When a drone's folding arm swings out, a lever latch pulls two aluminium faces together. Their gap varies from arm to arm with the scatter of the parts, and grows as they wear. This part takes it up.

Datum: the axis of the round cable port in the arm's face.
- The faces overlap from –25 mm on the hinge's side to 33 mm on the latch's side, and ±35 mm in height.
- A rubber bush with a rim 40.8 mm across and 0.4 mm high lies round the port.
- The nominal gap is 0.5 mm; fitters must be able to set it in steps of 0.1 to 0.2 mm and renew it in the field.
- The rotor's lift bends the joint with 605 N m and presses hardest along the top edge, with an estimated 12.5 kN.
- It must not fall out when the arm is folded.
- Wet, with fertiliser about.

A soft packing would creep under the top edge and let the latch go slack, so this is hard stainless shim stock, which fertiliser doesn't rust. Shim stock comes in graded thicknesses. The fitter picks the one that makes the lever pull tight, and 0.5 mm is the nominal.

It is laser-cut, with no tool to pay for, and the same outline can be cut in every thickness. The outline is 56 × 68 mm with 2 mm corners. It covers nearly the whole overlap, to within 1 mm of the top edge where the load is. It stays 2 mm inside the overlap by the latch, and ends level with the fixed face's side by the hinge. The 41 mm hole clears the bush's rim, so that steel carries the load and the rubber isn't pinched under it. Only a 0.3 mm shim leaves the rim 0.1 mm proud; the rubber gives by that much, and steel still carries the load.

An adhesive back holds it to the arm's face while the joint is open, and it can be peeled off and replaced.

The part in CadQuery (millimetres):

```python
"""Stop shim, lying flat: x runs across the faces toward the latch, y along their height, and z = 0 is the adhesive side."""

import cadquery as cq

SHIM_T = 0.5            # self-adhesive, picked from 0.3, 0.4, 0.5, 0.6 and 0.8 so that the lever draws the faces tight, and changed as they wear
PORT_D = 40

result = (
    cq.Workplane("XY")
    .moveTo(3, 0)
    .rect(56, 68)
    .extrude(SHIM_T)
    .edges("|Z")
    .fillet(2)
    .faces(">Z")
    .workplane(origin=(0, 0, 0))
    .hole(PORT_D + 1)
)
```
